On a vertical lift, this block passes the push of a ball nut, up to 1,074 N, to the saddle that carries a welding head. The nut's body is 28 mm across, and its flange, 48 mm across with flats 20 mm in front of and behind the axis, lies underneath with four holes for M5 on a 38 mm circle, at 45° to the flats; taking the screw's axis and the flange's upper face as datum, the saddle has a flat seat 22 mm in front of the axis in a pocket 50 mm wide, with 5.5 mm holes at x = ±18, z = 23 and 37. Behind the axis, fixed sensors reach to within 21.5 mm of it, and the yearly need is 120.

With the flange below, the weight of saddle and head rests on it, and the nut's screws are pulled only when the lift drives down against something. The block is milled from 6061, 48 mm wide to leave 1 mm at each side of the pocket, and 44 long.

A 28 mm H7 bore with a lead-in centres the nut. Behind it the block ends 19 mm from the axis, which leaves a 5 mm wall and 2.5 mm to the sensors.

The saddle's screws enter M5 threads 11 mm deep that pass beside the bore. The flange's threads end, drill point included, before the first of these at z = 23. The thrust acts 22 mm from the seat, so it tips the block with 1,074 × 0.022 = 24 N·m. The worst-placed pair of screws takes about 0.5 kN each.

The model, in build123d:

```python
"""Lift nut block: z runs up the screw's axis from the flange's upper face. The saddle lies toward +y, so FRONT here points away from it, to the sensors."""

import math
from functools import cache
from build123d import *

UP = Vector(0, 0, 1)
FRONT = Vector(0, -1, 0)


def grid(xs, ys, zs):
    """All points with these coordinates; each is a number or several."""
    xs, ys, zs = ([v] if isinstance(v, (int, float)) else v for v in (xs, ys, zs))
    return [(x, y, z) for x in xs for y in ys for z in zs]


def pair(half, middle=0):
    return (middle - half, middle + half)


PITCH = {3: 0.5, 4: 0.7, 5: 0.8, 6: 1, 8: 1.25, 10: 1.5, 16: 2}
DRILL_POINT = 0.3  # height of a 118 degree point over its diameter
LEAD_IN = 0.5
NUT_D = 28
NUT_HOLES = pair(19 * math.cos(math.pi / 4))
NUT_BLOCK_W, NUT_BLOCK_L, NUT_BLOCK_SCREWS = 48, 44, (pair(18), (23, 37))
SADDLE_ROOM = 22


def facing(at, z, x=None):
    return Plane(at, x_dir=x, z_dir=z).location


def turned(*points):
    """A body of revolution about z through (diameter, z) points."""
    return Solid.revolve(Face(Wire.make_polygon([(d / 2, 0, z) for d, z in points])), 360, Axis.Z)


def sink(section, way, spots):
    """Cuts a round hole of that section, (diameter, depth) points from its mouth, at each spot."""
    with Locations(*[facing(spot, way) for spot in spots]):
        add(turned((0, 0), *section, *([(0, section[-1][1])] if section[-1][0] else [])), mode=Mode.SUBTRACT)


def tap(m, depth, way, spots, blind=False, pitch=None):
    """A thread at its major diameter; under a blind one the tap drill goes three pitches further."""
    core, deep = round(m - (pitch or PITCH[m]), 1), depth + 3 * (pitch or PITCH[m])
    sink([(m, 0), (m, depth)] + [(core, depth), (core, deep), (0, deep + DRILL_POINT * core)] * blind, way, spots)


def bore(d, depth, way, spots, seat=False):
    """A wide round hole with a flat floor; a seat is H7 and has a lead-in."""
    sink(([(d + 2 * LEAD_IN, 0), (d, LEAD_IN)] if seat else [(d, 0)]) + [(d, depth)], way, spots)


def nut_block(top):
    with BuildPart() as part:
        with BuildSketch():
            with Locations((0, (top - 19) / 2)):
                RectangleRounded(NUT_BLOCK_W, top + 19, 1)
        extrude(amount=NUT_BLOCK_L)
        bore(NUT_D, NUT_BLOCK_L, UP, [(0, 0, 0)], seat=True)
        tap(5, 12, UP, grid(NUT_HOLES, NUT_HOLES, 0), blind=True)
        tap(5, 11, FRONT, grid(NUT_BLOCK_SCREWS[0], top, NUT_BLOCK_SCREWS[1]), blind=True)
    return part.part


@cache
def make_lift_nut_block():
    return nut_block(SADDLE_ROOM)


result = make_lift_nut_block()
```
